In a window actuator, a pinion drives a 10 mm square steel rack and presses it down into a metal channel. Design the piece that bears the rack there.

Heights are from the channel's floor, lengths from the pinion's axis.
- Channel: 13 mm wide, running 40 mm each way. Its floor is 4.6 mm thick, with two 6 mm holes at 8 mm either side of the axis. The corners along the floor have a 0.4 mm radius.
- Rack: underside at 2.03 mm, centred in the channel, long edges rounded to 0.5 mm. It is pushed in from the end at assembly.
- Pinion: 11 mm wide, tooth tips down to 10 mm.

The rack slides both ways at 8 mm/s, greased, and presses down with 240 N, or 655 N in a jam. The piece mustn't travel with it. Expect condensation. We need 4,000 a year.

The piece must slide well on steel and stay put, so it is moulded in acetal, which also ignores the damp.

It is a trough 40 mm long. Its floor is 2 mm thick, which puts the rack at the right height with 0.03 mm to spare. In a jam, 655 N on about 360 mm² is under 2 MPa on average.

The sides guide the rack with 0.25 mm of play in all at the floor. They end 8 mm above the channel's floor, 2 mm under the pinion's tips, because the pinion is wider than the gap between them. Both mouths flare by 0.5 mm a side, so that the rack finds its way in.

Two pegs of 5.8 mm, 3 mm long, drop into the channel's holes and take the friction along the rack. They are hollow, to keep the walls even and avoid sink marks in the floor above them. Overall width is 12.6 mm, so the piece drops into the channel freely.

The part in build123d (millimetres):

```python
"""Liner. X runs along the rack from the pinion's axis; z = 0 is the top of the liner's floor, 2 mm above the channel's floor."""

from math import radians, tan
from build123d import *

SLIP = 0.4  # play across the channel
RACK = 10
CAP_DRAFT = 0.5
GUIDE_PLAY = 0.25
SADDLE_GAP = 13
LINER_L, LINER_FLOOR, LINER_H, LINER_PEG, LINER_PEGS = 40, 2, 8, 6, 16
DRAFT = 1
SLOPE = tan(radians(DRAFT))
TOP = (Align.CENTER, Align.CENTER, Align.MAX)


def level(z):
    return Plane.XY.offset(z)


with BuildPart() as liner:
    with BuildSketch():
        Rectangle(LINER_L, SADDLE_GAP - SLIP)
    extrude(amount=LINER_H - LINER_FLOOR, taper=CAP_DRAFT)
    Box(LINER_L, SADDLE_GAP - SLIP, LINER_FLOOR, align=TOP)
    chamfer(liner.edges().group_by(Axis.Z)[0], 0.5)
    with BuildSketch(Plane.YZ):
        low = (RACK + GUIDE_PLAY) / 2
        Polygon((-low, 0), (low, 0), (low + LINER_H * SLOPE, LINER_H), (-low - LINER_H * SLOPE, LINER_H), align=None)
    extrude(amount=LINER_L, both=True, mode=Mode.SUBTRACT)
    with BuildSketch(), PolarLocations(LINER_L / 2, 2):  # both mouths flare
        Polygon((-3, 0.1 - low), (0, -0.5 - low), (0, low + 0.5), (-3, low - 0.1), align=None)
    extrude(amount=LINER_H, taper=-DRAFT, mode=Mode.SUBTRACT)
    with BuildSketch(level(-LINER_FLOOR)), GridLocations(LINER_PEGS, 0, 2, 1):
        Circle(LINER_PEG / 2 - 0.1)
    extrude(amount=-3, taper=DRAFT)
    with BuildSketch(level(-LINER_FLOOR - 3)), GridLocations(LINER_PEGS, 0, 2, 1):
        Circle(LINER_PEG / 2 - 1.4)
    extrude(amount=3, taper=DRAFT, mode=Mode.SUBTRACT)

result = liner.part
```
